A toothed wheel is needed to drive a 180 mm wide rubber track with 72 mm pitch, whose 16 mm thick belt has steel-lined holes 38 mm long and 19 mm wide. The wheel sits on a steel hub's 70 mm land, against an 80 mm shoulder, and must move the track 648 mm in each turn, at 75 rpm in both directions. Sand and mud run through the teeth all day; the torque is 175 N m, and 500 N m when a track jams, perhaps on a single tooth. Yearly need: 600.

648 mm a turn at 72 mm pitch means nine teeth. The belt bends about its middle, 8 mm above its inner face, so that face must run on a radius of 648 / 2π − 8 = 95 mm. The valleys between the teeth are arcs of that radius and carry the belt.

Strength does not decide the tooth: 500 N m is 4,850 N, and 8 mm up a root 29.7 mm wide and 15 thick it bends with under 20 MPa. Wear does, so the wheel is cut by laser from 15 mm wear plate of 450 HB, which needs no hardening afterwards.

The root leaves 8 mm of play in the 38 mm hole and the thickness 2 mm a side, so mud can escape. The teeth taper to a radius of 112 mm with 5 mm corners, to enter and leave without catching. The 70.3 mm bore slips over the hub for welding. Hub and plate are preheated, because both steels harden beside a cold weld.

The part in build123d (millimetres):

```python
"""Sprocket wheel."""

import math
from functools import cache
from build123d import *

def polar(centre, radius, angle):
    return (centre[0] + radius * math.cos(math.radians(angle)), centre[1] + radius * math.sin(math.radians(angle)))


SPROCKET_R = 95
SPROCKET_TEETH = 9
SPROCKET_TIP = 112
SPROCKET_THICK = 15


def rounded(points, closed=True, edge=0.0):
    """Lines through points (x, y) or (x, y, corner radius); edge breaks the square corners that are left."""
    spots, ends = [Vector(*p[:2]) for p in points], []
    sense = sum(a.cross(b).Z for a, b in zip(spots, spots[1:] + spots[:1]))
    for k, corner in enumerate(spots):
        if not closed and k in (0, len(spots) - 1):
            ends.append([corner])
            continue
        back, on = (spots[k - 1] - corner).normalized(), (spots[(k + 1) % len(spots)] - corner).normalized()
        half = math.radians(back.get_angle(on)) / 2
        if len(points[k]) > 2:
            r = points[k][2]
            ends.append([corner + back * (r / math.tan(half)), corner + (back + on).normalized() * (r / math.sin(half) - r), corner + on * (r / math.tan(half))])
        elif edge and corner.X and abs(back.dot(on)) < 1e-6 and on.cross(back).Z * sense > 0:
            ends.append([corner + back * edge, corner + on * edge])
        else:
            ends.append([corner])
    edges = []
    for k, here in enumerate(ends):
        edges += [Edge.make_three_point_arc(*here)] if len(here) == 3 else [Edge.make_line(*here)] if len(here) == 2 else []
        if (closed or k < len(ends) - 1) and (here[-1] - ends[(k + 1) % len(ends)][0]).length > 1e-6:
            edges.append(Edge.make_line(here[-1], ends[(k + 1) % len(ends)][0]))
    return edges


def flat(edges):
    face = Face(Wire(edges))
    return face if face.normal_at().Z > 0 else -face


def arc_of(centre, radius, a, b):
    return Edge.make_three_point_arc(*(polar(centre, radius, t) for t in (a, (a + b) / 2, b)))


def plate(face, thick, *holes):
    """A flat piece; holes: (diameter, points)."""
    with BuildPart() as part:
        extrude(face, thick)
        for d, points in holes:
            with Locations(*points):
                Hole(d / 2)
    return part.part


@cache
def make_sprocket_wheel():
    step, edges = 360 / SPROCKET_TEETH, []
    for k in range(SPROCKET_TEETH):
        tooth = [polar((0, 0), SPROCKET_R, k * step - 9), (*polar((0, 0), SPROCKET_TIP, k * step - 3.6), 5), (*polar((0, 0), SPROCKET_TIP, k * step + 3.6), 5),
                 polar((0, 0), SPROCKET_R, k * step + 9)]
        edges += [*rounded(tooth, closed=False), arc_of((0, 0), SPROCKET_R, k * step + 9, (k + 1) * step - 9)]
    return plate(flat(edges), SPROCKET_THICK, (70.3, [(0, 0)]))


result = make_sprocket_wheel()
```
